Please design the point on which the optional hood hangs. Four of them sit on the instrument's side walls, two a side, so we need 1,200 a year.

The wall is polished stainless sheet, 2 mm thick, with a 3.4 mm hole at each place; its inside can be reached during assembly. The hood will be sheet of up to 3 mm with open slots 8.5 mm wide, dropped on from above. It must not slide off sideways.

The hood weighs up to 2 kg. Assume that one point carries all of it for a moment: 20 N. The surface is wiped with alcohol every day and is in full view when the hood is off.

A plain turned peg does it. Stainless 303 cuts freely on a bar lathe, matches the wall and needs only passivating.

The shank is 8 mm across, which gives the 8.5 mm slot easy play, and runs straight for 3.5 mm, enough for 3 mm sheet. Then a 45 degree cone opens to an 11 mm head. It overlaps the slot by more than 1 mm a side and pushes a wandering hood back toward the wall. The whole peg stands 7 mm out.

An M3 thread, 4 mm deep, enters from the wall's side, so no fastener shows. A 5 mm screw from inside leaves 3 mm of grip after the wall. With 20 N at the very end the moment is 140 N mm; over the 3.7 mm from axis to the edge of the chamfered foot that adds only 38 N to the screw.

The model, in FreeCAD:

```python
"""Hood peg."""

import FreeCAD as App
import Part
from FreeCAD import Vector

PITCH = {2: 0.4, 2.5: 0.45, 3: 0.5, 4: 0.7, 5: 0.8, 6.35: 0.907}  # 6.35 is 1/4-28 UNF
CORE = {2: 1.6, 2.5: 2.05, 3: 2.5, 4: 3.3, 5: 4.2, 6.35: 5.5}
UP = Vector(0, 0, 1)
PEG_L = 7
PEG_SHANK = 8
PEG_D = 11
PEG_HEAD = 2
PEG_THREAD = 4


def turned(*corners):
    """Round piece, from the (diameter, z) corners of its half section."""
    points = [Vector(d / 2, 0, z) for d, z in corners]
    face = Part.Face(Part.makePolygon(points + points[:1]))
    return face.revolve(Vector(0, 0, 0), Vector(0, 0, 1), 360)


def drill(shape, points, way, d, depth):
    """Holes that start at the points and run along way."""
    return shape.cut([Part.makeCylinder(d / 2, depth, p, way) for p in points])


def tap(shape, points, way, size, depth):
    """Blind threads, drilled three pitches deeper."""
    shape = drill(shape, points, way, CORE[size], depth + 3 * PITCH[size])
    return drill(shape, points, way, size, depth)


brim = PEG_L - PEG_HEAD
peg = turned(
    (0, 0),
    (PEG_SHANK - 2 * 0.3, 0),
    (PEG_SHANK, 0.3),
    (PEG_SHANK, brim - (PEG_D - PEG_SHANK) / 2),
    (PEG_D, brim),
    (PEG_D, PEG_L - 0.6),
    (PEG_D - 2 * 0.6, PEG_L),
    (0, PEG_L),
)
peg = tap(peg, [Vector(0, 0, 0)], UP, 3, PEG_THREAD)

result = peg
Part.show(result)
```
